A thick bundle of cables and hoses swings past a robot's elbow and must be held well clear of the casting. Datum: the middle of a flat pad on the casting; "along" and "across" lie in the pad, "out" is square to it.

- Pad: four M8 threads, 17 mm along and 24 mm across to each side.
- Main clamp: its foot, 136 x 40 mm, lies 274 mm out, centred 200 mm along, facing outward. M8 screws with nuts 54 mm to each side, along.
- Second clamp: a flat bar bolts to a face 80 mm along, square to the pad, by four M8 at 24 mm across to each side and 93 and 117 mm out. Its clamp sits 140 mm across.
- Each clamp sees up to 200 N in any direction, from about 5 kg of line at 4 g. The main bundle runs 36 mm above its foot.
- Oil, spatter. 1,500 yearly.

Three faces are asked for, two parallel and one square to them, which is one strip with two right-angle bends. Laser cutting and folding make it without tools or welds.

Stiff sheet matters because the bundle pulls 310 mm out from the pad. With both clamps pulling the worst way, 200 × 0.357 + 200 × 0.15 = 101 N m reaches the front screws. There two 9 mm holes leave 62 mm of the 80 mm strip, so 8 mm S235 offers 62 × 8² / 6 = 661 mm³ and sees 153 MPa, with torsion from the second clamp on top. The steel yields at 235 MPa.

The foot reaches 30 mm behind the datum, which covers the rear screws. The outer shelf ends 269 mm along, 1 mm past the clamp's foot, so nothing sticks out that way to catch a hose. Across, the 80 mm shelf stands out 20 mm on each side of the 40 mm clamp, where square corners could catch one, so its two free corners are rounded to 15 mm in the laser cut; that still leaves the clamp's whole foot supported. Inside bend radii are 10 mm. All ten holes are 9 mm, for M8, and are cut in the flat. Tumbling breaks the edges before painting.

The part in build123d (millimetres):

```python
"""Harness arm."""

import math
from build123d import *

DOWN = (0, 0, -1)
LEFT = (0, 1, 0)
FRONT = (1, 0, 0)


def corners(dx, dy, x=0, y=0):
    return (x + dx, y + dy), (x - dx, y + dy), (x - dx, y - dy), (x + dx, y - dy)


CLEAR = {3: 3.4, 4: 4.5, 5: 5.5, 6: 6.6, 8: 9, 10: 11, 12: 13.5, 16: 17.5, 20: 22}
SADDLE_SCREWS = ((-54, 0), (54, 0))
HARNESS_ARM = [(-30, 0), (80, 0), (80, 266), (269, 266)]
HARNESS_ARM_W = 80
HARNESS_ARM_T = 8
HARNESS_ARM_CORNER = 15  # rounds the outer shelf's free corners, which could catch a hose
HARNESS_ARM_SCREWS = corners(17, 24)
HARNESS_SADDLE_X = 200
STAY_Z = 105
STAY_SCREWS = corners(24, 12)


def facing(way, x=0, y=0, z=0):
    """The plane through a point that looks that way; its own x is +X, or +Y if it looks along X."""
    return Plane(origin=(x, y, z), x_dir=LEFT if way[0] else FRONT, z_dir=way)


def outline(points):
    with BuildSketch() as sketch:
        Polygon(*[p[:2] for p in points], align=None)
        for x, y, size in (p for p in points if len(p) == 3):
            corner = sketch.vertices().sort_by_distance((x, y, 0))[0]
            fillet(corner, size) if size > 0 else chamfer(corner, -size)
    face = sketch.face()
    return face if face.normal_at().Z > 0 else -face


def strip(line, t):
    """The section of sheet whose right face follows the line; a corner's number is its radius on that face."""
    points = [Vector(p[:2]) for p in line]
    ways = [(b - a).normalized() for a, b in zip(points, points[1:])]
    far = []
    for p, at, a, b in zip(line, points, ways[:1] + ways, ways + ways[-1:]):
        corner = at + Vector(-a.Y - b.Y, a.X + b.X) * (t / (1 + a.dot(b)))
        far.append((corner.X, corner.Y, *(r - t * math.copysign(1, a.cross(b).Z) for r in p[2:])))
    return outline(line + far[::-1])


def bend_radius(t):
    return t if t < 6 else 1.25 * t


def with_bends(line, t):
    """Gives each corner of a folded strip its radius."""
    turns = [(b[0] - a[0]) * (c[1] - b[1]) - (b[1] - a[1]) * (c[0] - b[0]) for a, b, c in zip(line, line[1:], line[2:])]
    return [line[0], *((*p, bend_radius(t) + t * (turn > 0)) for p, turn in zip(line[1:], turns)), line[-1]]


def prism(face, plane, start, end, mode=Mode.ADD):
    extrude(plane.offset(start) * face, end - start, dir=plane.z_dir, mode=mode)


def sink(profile, plane, points):
    cutter = Solid.revolve(Plane.XZ * outline(profile), 360, Axis.Z)
    add([plane * Pos(x, y) * cutter for x, y in points], mode=Mode.SUBTRACT)


def holes(plane, points, d, depth, above=0):
    sink([(0, above), (0, -depth), (d / 2, -depth), (d / 2, above)], plane, points)


def folded(line, t, width):
    prism(strip(with_bends(line, t), t), Plane.XZ, -width / 2, width / 2)


STAY_SEAT = facing(FRONT, HARNESS_ARM[1][0], 0, STAY_Z)

with BuildPart() as arm:
    folded(HARNESS_ARM, HARNESS_ARM_T, HARNESS_ARM_W)
    fillet(arm.edges().filter_by(Axis.Z).group_by(Axis.X)[-1], HARNESS_ARM_CORNER)
    holes(facing(DOWN), HARNESS_ARM_SCREWS, CLEAR[8], HARNESS_ARM_T)
    holes(STAY_SEAT, STAY_SCREWS, CLEAR[8], HARNESS_ARM_T)
    holes(facing(DOWN, HARNESS_SADDLE_X, 0, HARNESS_ARM[-1][1]), SADDLE_SCREWS, CLEAR[8], HARNESS_ARM_T)

result = arm.part
```
